This cover forms the front of a robot's low base and takes most of its scuffs, so it must come off alone. From a datum on the floor midway between the drive wheels, with y pointing back, the robot's outline is 420 mm wide, reaches y = −245 and has 75 mm corners; the side covers start at y = −125. Above 216 mm a 20 mm slit stays open for a scanner 54 mm across at y = −180. Screws, all M4, meet brackets at x = ±100, height 226, behind the slit, and at x = 0, y = −228, height 54.7. The lower bracket comes off with the cover, once two M4 screws are taken out from below. The steel deck's front edge is at y = −218, height 189 to 195, and should take knocks. The cover holds a stop button (16 mm neck, 30 mm head reaching 27 mm out) at height 154, a camera behind a 50 × 16 window at 195, two M12 sensors in the slit at x = ±140, and a light round each corner. A rubber bumper goes round its lower edge, 33 mm above the floor, with a ribbon switch whose plug passes through the front at x = −62, height 42.5. We need 3,000 a year.

A curved shell with this many seats, 3,000 times a year, is worth a mould. It is painted ABS with a 3 mm wall, drawn forward, so its faces lean 0.6 degrees that way. The notch for the scanner spreads by 4 degrees, which lets the mould's halves shut on each other without rubbing. It clears the scanner by 2 mm.

The stop button sits in a cup 26 mm deep and 54 wide at its mouth. A raised shield of 1.2 mm round it brings the surface level with the button's head, so a passing suitcase doesn't press it, while fingers still reach round it. A solid shield would make the wall 4.2 mm thick, which may leave sink marks and takes about twice as long to cool as 3 mm. So the wall's back is hollowed by 1.2 mm behind the shield, except at the window, whose recess already thins the wall to 2.7 mm. The camera's pegs reach down to the hollow's floor.

Two pegs behind the nose end 0.5 mm ahead of the deck. In a knock the wall gives that much, and then steel takes the push. The upper holes are 5.5 mm for M4 screws, since mouldings vary in shrinkage. Stepped channels round the corners take the lights and their lenses.

The model, in build123d:

```python
"""Base front shell."""

import functools
import math
from build123d import *

SIDES = (1, -1)  # +x first, then -x
UP = (0, 0, 1)
EAST = (1, 0, 0)
FRONT = (0, -1, 0)
BACK = (0, 1, 0)
ON, UNDER = (Align.CENTER, Align.CENTER, Align.MIN), (Align.CENTER, Align.CENTER, Align.MAX)
CLEAR = {3: 3.4, 4: 4.5, 5: 5.5, 6: 6.6, 8: 9}  # ISO 273 clearance holes
HALF_W = 210
HALF_L = 245
CORNER = 75
WALL, DRAFT, BOSS_DRAFT, SHUT_OFF = 3, 0.6, 0.6, 4
SKIRT, SKIRT_R, SKIRT_LIP = 33, 6, 8
SLIT_LOW, SLIT_HIGH, SLIT_END = 216, 236, -125
SILL_TOP = 263
SEAM = 0.5
RIBBON_WIRE = (-62, 42.5)
RIBBON_SLOT = (12, 5.5)
BUTTON_Z, CUP_D, CUP_FLOOR_D, CUP_DEEP, PANEL_HOLE = 154, 54, 46, 26, 16.2
WINDOW_Z, WINDOW_W, WINDOW_H, WINDOW_T = 195, 50, 16, 1.5
SHIELD_TOP, SHIELD_FOOT, SHIELD_T = (104, 210), (48, 112), 1.2
LIGHT_TIP, LIGHT_SLANT, LIGHT_Z, LIGHT_H, LIGHT_RISE, LIGHT_END_H, LIGHT_END = 78, 10, 153, 18, 14, 14, -194
LENS_T, LIGHT_DEEP, LIGHT_WIRE, LIGHT_SLOT = 2, 4.5, (100, 162), (12, 7.5)  # the slot passes a JST XH3 plug
CAMERA_EARS, CAMERA_SEAT = 34, -232
BUTTRESS_X, SHELL_BOSS_UP = 100, 10
SLIT_Z = (SLIT_LOW + SLIT_HIGH) / 2
SLIT_SCREW_X = 100
SLIT_SONAR_X = 140
SLIT_SONAR_D = 12
CHASSIS_T = 12.7
CHASSIS_LOW = 32
NOSE_END = -228
CHASSIS_Z = CHASSIS_LOW + CHASSIS_T
DECK_T = 6.35
DECK_Y = (-218, 214)
DECK_LOW = 188.7
LIDAR_Y = -180
LIDAR_D = 54


def tan(degrees):
    return math.tan(math.radians(degrees))


def at(point, z=UP, x=None):
    """A place at point, with its own z along z."""
    return Location(Plane(point, x_dir=x or (BACK if abs(z[0]) > 0.9 else EAST), z_dir=z))


SHELL_SEAT = at((0, NOSE_END, CHASSIS_Z + SHELL_BOSS_UP), BACK)
SLIT_SEATS, SLIT_SONARS = [[at((s * x, SLIT_END - WALL, SLIT_Z), FRONT) for s in SIDES] for x in (SLIT_SCREW_X, SLIT_SONAR_X)]


def across(points):
    """An outline in y and z, drawn right across the robot."""
    with BuildPart() as body:
        with BuildSketch(Plane.YZ):
            Polygon(*points, align=None)
        extrude(amount=2 * HALF_W, both=True)
    return body.part


def band(y_open, y_far, z0, z1, inset=0):
    """What lies between z0 and z1 at a shell's open side, and closes in by the draft toward y_far."""
    lean = abs(y_far - y_open) * tan(DRAFT)
    return across([(y_open, z0 + inset), (y_far, z0 + inset + lean), (y_far, z1 - inset - lean), (y_open, z1 - inset)])


def taper(d, length, draft=BOSS_DRAFT):
    """A drafted peg: d across at z = 0, running to z = -length."""
    with BuildPart() as peg:
        Cone(d / 2 + length * tan(draft), d / 2, length, align=UNDER)
    return peg.part


def add_bosses(places, length, room, skin, thread=4):
    """Bosses for heat-set inserts, with their seats at places, cored down to the wall."""
    with BuildPart() as bosses:
        with Locations(*places):
            add(taper(2 * thread + 0.6, length))
        add(skin, mode=Mode.INTERSECT)
    with BuildPart() as cores:
        with Locations(*places):
            Cylinder((thread + 1) / 2, 7, align=UNDER)
            add(taper(thread + 0.8, length, -BOSS_DRAFT))
        add(room, mode=Mode.INTERSECT)
    return bosses.part, cores.part


@functools.cache
def nose(inset=0):
    """The plan ahead of the slit's end, with draft along y."""
    side, lean = HALF_W - inset, (HALF_L - inset + SLIT_END) * tan(DRAFT)
    with BuildPart() as body:
        with BuildSketch() as plan:
            Polygon((side, SLIT_END), (-side, SLIT_END), (lean - side, inset - HALF_L), (side - lean, inset - HALF_L), align=None)
            fillet(plan.vertices().group_by(Axis.Y)[0], CORNER - inset)
        extrude(amount=SILL_TOP + 10)
    return body.part


@functools.cache
def nose_cap(z0, z1, r_low, r_top, inset=0):
    """A cap over the nose from z0 to z1, its lower and upper edges rounded."""
    with BuildPart() as cap:
        add(nose(inset))
        add(band(SLIT_END, -HALF_L - 5, z0, z1, inset), mode=Mode.INTERSECT)
        for face, r in ((0, r_low), (-1, r_top)):
            fillet(cap.faces().sort_by(Axis.Z)[face].edges().filter_by(lambda e: e.center().Y < SLIT_END - 1), r - inset)
    return cap.part


def nose_opening(inset, z0, z1):
    """An opening in a cap's floor or roof. Its sides spread toward the back, so that the mould's halves shut off at an angle."""
    back, front = [(HALF_W - inset + (y + HALF_L - CORNER) * tan(SHUT_OFF), y) for y in (SLIT_END, inset - HALF_L)]
    with BuildPart() as body:
        with BuildSketch(Plane.XY.offset(z0)) as plan:
            Polygon(*hat(front, back), align=None)
            fillet(plan.vertices().group_by(Axis.Y)[0], CORNER - inset)
        extrude(amount=z1 - z0)
    return body.part


def lidar_notch():
    """The lidar's head comes into the front shell through this notch."""
    r = LIDAR_D / 2 + 2
    with BuildPart() as notch:
        with BuildSketch(Plane.XY.offset(SLIT_LOW - 8)):
            with Locations((0, LIDAR_Y)):
                Circle(r)
            touch = Vector(r, 0).rotate(Axis.Z, -SHUT_OFF) + (0, LIDAR_Y)
            Polygon(*hat((touch.X, touch.Y), (touch.X + (SLIT_END - touch.Y) * tan(SHUT_OFF), SLIT_END)), align=None)
        extrude(amount=SILL_TOP - SLIT_LOW)
    return notch.part


def light_prism(side, grow, end):
    """The outline of a corner light, grown by grow, drawn back to y = end with draft."""
    with BuildPart() as prism:
        for y in (-HALF_L - 3, end):
            g = grow - (y + HALF_L) * tan(1)
            tip, bend, out, low, high = LIGHT_TIP - 1.7 * g, HALF_W - CORNER, HALF_W + 2, LIGHT_Z - g, LIGHT_Z + LIGHT_H + g
            low_end, high_end = low + LIGHT_RISE, high + LIGHT_RISE + LIGHT_END_H - LIGHT_H
            heel = LIGHT_TIP + LIGHT_SLANT - 0.6 * g
            with BuildSketch(Plane.XZ.offset(-y)):
                with BuildLine():
                    Polyline((side * bend, high), (side * heel, high), (side * tip, low), (side * bend, low))
                    TangentArc((side * bend, low), (side * out, low_end), tangent=(side, 0))
                    Line((side * out, low_end), (side * out, high_end))
                    TangentArc((side * bend, high), (side * out, high_end), tangent=(side, 0))
                make_face()
        loft(ruled=True)
    return prism.part


def light_layer(side, grow, outer, inner, short=0):
    """The part of a corner light's outline that lies between two depths under the skin."""
    with BuildPart() as layer:
        add(light_prism(side, grow, LIGHT_END + grow - short))
        if outer is not None:
            add(nose(outer), mode=Mode.INTERSECT)
        add(nose(inner), mode=Mode.SUBTRACT)
    return layer.part


def shield():
    """The raised field round the stop button."""
    face = Plane.XZ.offset(HALF_L)
    (x1, z1), (x0, z0) = SHIELD_TOP, SHIELD_FOOT
    with BuildPart() as field:
        with BuildSketch(face):
            Polygon((-x0, z0), (x0, z0), (x1, z1), (-x1, z1), align=None)
        with BuildSketch(face.offset(SHIELD_T)):
            foot = x0 + 10 * (x1 - x0) / (z1 - z0) - 3
            Polygon((-foot, z0 + 10), (foot, z0 + 10), (x1 - 3 - 3 * (x1 - x0) / (z1 - z0), z1 - 3), (3 + 3 * (x1 - x0) / (z1 - z0) - x1, z1 - 3), align=None)
        loft(ruled=True)
    return field.part


@functools.cache
def front_shell_body():
    """The outside of the base's front shell: shield, button cup, window rebate, light channels, and the slit's back wall."""
    face = Plane.XZ.offset(HALF_L)
    with BuildPart() as body:
        add(nose_cap(SKIRT, SLIT_LOW, SKIRT_R, 4))
        with Locations((0, SLIT_END - WALL / 2, SLIT_LOW - 5)):
            Box(2 * HALF_W - 0.2, WALL, SLIT_HIGH - SEAM - SLIT_LOW + 5, align=ON)
        add(shield())
        with Locations(at((0, CUP_DEEP - HALF_L, BUTTON_Z), FRONT)):
            Cone(CUP_FLOOR_D / 2, CUP_D / 2, CUP_DEEP + SHIELD_T, align=ON, mode=Mode.SUBTRACT)
        fillet(body.edges().filter_by(GeomType.CIRCLE).filter_by(lambda e: e.radius in (CUP_D / 2, CUP_FLOOR_D / 2) or abs(e.radius - CUP_D / 2) < 0.01), 2)
        with BuildSketch(face.offset(SHIELD_T)):
            with Locations((0, WINDOW_Z)):
                RectangleRounded(WINDOW_W + 0.6, WINDOW_H + 0.6, 4.3)
        extrude(amount=-WINDOW_T, mode=Mode.SUBTRACT)
        for side in SIDES:
            add(light_layer(side, 0, None, LENS_T), mode=Mode.SUBTRACT)
            add(light_layer(side, -1.5, None, LIGHT_DEEP), mode=Mode.SUBTRACT)
    return body.part


def hat(*half):
    """A half section, and its mirror image."""
    return [(-u, v) for u, v in half[::-1]] + list(half)


def drill(d, places, reach=8):
    """Holes through the wall at places, in the part that is being built."""
    with Locations(*places):
        Cylinder(d / 2, 2 * reach, mode=Mode.SUBTRACT)


hollow, skin = nose_cap(SKIRT, SLIT_LOW, SKIRT_R, 4, WALL), nose(WALL / 2)
buttresses = [at((s * BUTTRESS_X, DECK_Y[0] - SEAM, DECK_LOW + DECK_T / 2), BACK) for s in SIDES]  # they bear on the deck's edge when the nose is knocked
bosses, cores = add_bosses([SHELL_SEAT, *buttresses], 40, hollow, skin)
with BuildPart() as room:
    add(hollow)
    add(Pos(0, WALL, 0) * shield())  # the wall's back follows the shield, so that it cools evenly
    with BuildSketch(Plane.XZ.offset(HALF_L - WALL + SHIELD_T)):  # but the window's rebate needs the wall behind it
        with Locations((0, WINDOW_Z)):
            RectangleRounded(WINDOW_W + 4, WINDOW_H + 4, 6)
    extrude(amount=-SHIELD_T, taper=1, mode=Mode.SUBTRACT)
    with Locations(at((0, CUP_DEEP + WALL - HALF_L, BUTTON_Z), FRONT)):
        Cone(CUP_FLOOR_D / 2 + WALL - 0.4, CUP_D / 2 + WALL, CUP_DEEP + WALL + SHIELD_T, align=ON, mode=Mode.SUBTRACT)
    for side in SIDES:
        add(light_layer(side, 1.5, None, LIGHT_DEEP + 2.5), mode=Mode.SUBTRACT)
with BuildPart() as shell:
    add(front_shell_body())
    add(room.part, mode=Mode.SUBTRACT)
    add(nose_opening(SKIRT_LIP, 0, SKIRT + 10), mode=Mode.SUBTRACT)
    add(bosses)
    add(cores, mode=Mode.SUBTRACT)
    with Locations(*[at((s * CAMERA_EARS, CAMERA_SEAT, WINDOW_Z), BACK) for s in SIDES]):
        add(taper(5.8, HALF_L + SHIELD_T + CAMERA_SEAT - 2))
        add(taper(2.35, HALF_L + SHIELD_T + CAMERA_SEAT - WALL, -BOSS_DRAFT), mode=Mode.SUBTRACT)
    add(lidar_notch(), mode=Mode.SUBTRACT)
    with BuildSketch(Plane.XZ.offset(HALF_L)):
        with Locations((0, WINDOW_Z)):
            RectangleRounded(WINDOW_W - 5, WINDOW_H - 5, 2)
        with Locations((0, BUTTON_Z)):
            Circle(PANEL_HOLE / 2)
        with Locations(*[(s * LIGHT_WIRE[0], LIGHT_WIRE[1]) for s in SIDES]):
            RectangleRounded(*LIGHT_SLOT, 1)
        with Locations(RIBBON_WIRE):
            RectangleRounded(*RIBBON_SLOT, 1)
    extrude(amount=-CUP_DEEP - 2 * WALL, mode=Mode.SUBTRACT)
    drill(CLEAR[5], SLIT_SEATS, WALL)  # wide for M4: room for the moulding's shrinkage
    drill(SLIT_SONAR_D + 0.2, SLIT_SONARS, WALL)

result = shell.part
```
